A mower's blade motor rises and falls in a round cup through the floor of a sealed tub, and the gap between the two must stay closed to hose water and clippings at every height. The cup is 74 mm across at its underside and 77 mm at the top, and passes through a 104 mm hole; the upper seat is the rim of that hole, with a 0.4 mm bead of 110 mm diameter under a clamp ring of 96 mm bore, whose downturned skirt is 125 mm across inside, and the lower seat is the cup's underside, with a like bead of 68 mm diameter, over the blade shield, which is screwed on from below and has a 60 mm centring boss. Both clamps leave 1.6 mm, the seats stand between 26 and 89 mm apart as the height changes, and 20,000 a year are needed for outdoor use.

A sliding seal on a 77 mm cup would drag and collect grit; a folded sleeve only flexes. EPDM stands sun, ozone and water.

Five folds swing between 40.5 and 49 mm inner radius, which keeps them outside the cup and, at 102 mm across, inside the hole. They are moulded at 57 mm, the middle of the stroke, so they stretch by 32 mm and close by 31 mm. Each of the ten flanks is 10.2 mm long, 102 mm together. At 89 mm the folds are therefore still not pulled straight. The wall is about 1.1 mm, so ten flanks stack to 11 mm, well under the shortest 26 mm.

Flat flanges of 1.6 mm end it: the upper one turns outward to 120 mm diameter, the lower one inward to 62 mm. The beads bite into them.

It is pressed between two mould halves round a mandrel and blown off with air, which the soft wall allows.

The model, in build123d:

```python
"""Bellows."""

import math
from build123d import *

RUBBER = 1.6
CUT_Z = 60
CUP_FLOOR = 29
COLLAR_R = 58
COLLAR_Z = 146


def outline(corners, grow=0.0, z=0.0):
    """A closed outline through corners (x, y, radius), grown all round."""
    points = [Vector(c[0], c[1]) for c in corners]
    hand = math.copysign(1, sum(a.cross(b).Z for a, b in zip(points, points[1:] + points[:1])))
    arcs, edges = [], []
    for k, corner in enumerate(corners):
        a, b = (points[k] - points[k - 1]).normalized(), (points[(k + 1) % len(points)] - points[k]).normalized()
        na, nb = (Vector(v.Y, -v.X) * hand for v in (a, b))
        tip = points[k] + (na + nb) * (grow / (1 + na.dot(nb))) + Vector(0, 0, z)
        radius = max(corner[2] + grow * math.copysign(1, a.cross(b).Z * hand), 0.2) if len(corner) > 2 and corner[2] else 0
        back = radius * math.tan(math.acos(min(a.dot(b), 1)) / 2)
        arcs.append((tip - a * back, a, tip + b * back, radius))
    for (start, way, end, radius), following in zip(arcs, arcs[1:] + arcs[:1]):
        edges += [Edge.make_tangent_arc(start, way, end)] if radius else []
        edges += [Edge.make_line(end, following[0])] if (end - following[0]).length > 1e-6 else []
    return Wire(edges)


def turned(*profile):
    """A half section (r, z, radius) revolved about z."""
    return Solid.revolve(Plane.XZ * Face(outline(profile)), 360, Axis.Z)


SHIELD_TOP = CUP_FLOOR - RUBBER
BELLOWS_TOP, BELLOWS_R, BELLOWS_FOLDS, BELLOWS_WALL = COLLAR_Z - CUT_Z, (40.5, 49), 5, 1.4


def bellows_line():
    """The inside of the folds, from the bottom up."""
    low = SHIELD_TOP + RUBBER
    return [(BELLOWS_R[k % 2], low + (BELLOWS_TOP - low) * k / (2 * BELLOWS_FOLDS)) for k in range(2 * BELLOWS_FOLDS + 1)]


inside = bellows_line()
outside = [(r + BELLOWS_WALL * 1.4, z) for r, z in inside]
top = BELLOWS_TOP + RUBBER
with BuildPart() as bellows:
    add(turned((31, SHIELD_TOP), (31, inside[0][1]), *inside, (BELLOWS_R[0], top), (COLLAR_R + 2, top), (COLLAR_R + 2, BELLOWS_TOP), *outside[::-1], (outside[0][0], SHIELD_TOP)))

result = bellows.part
```
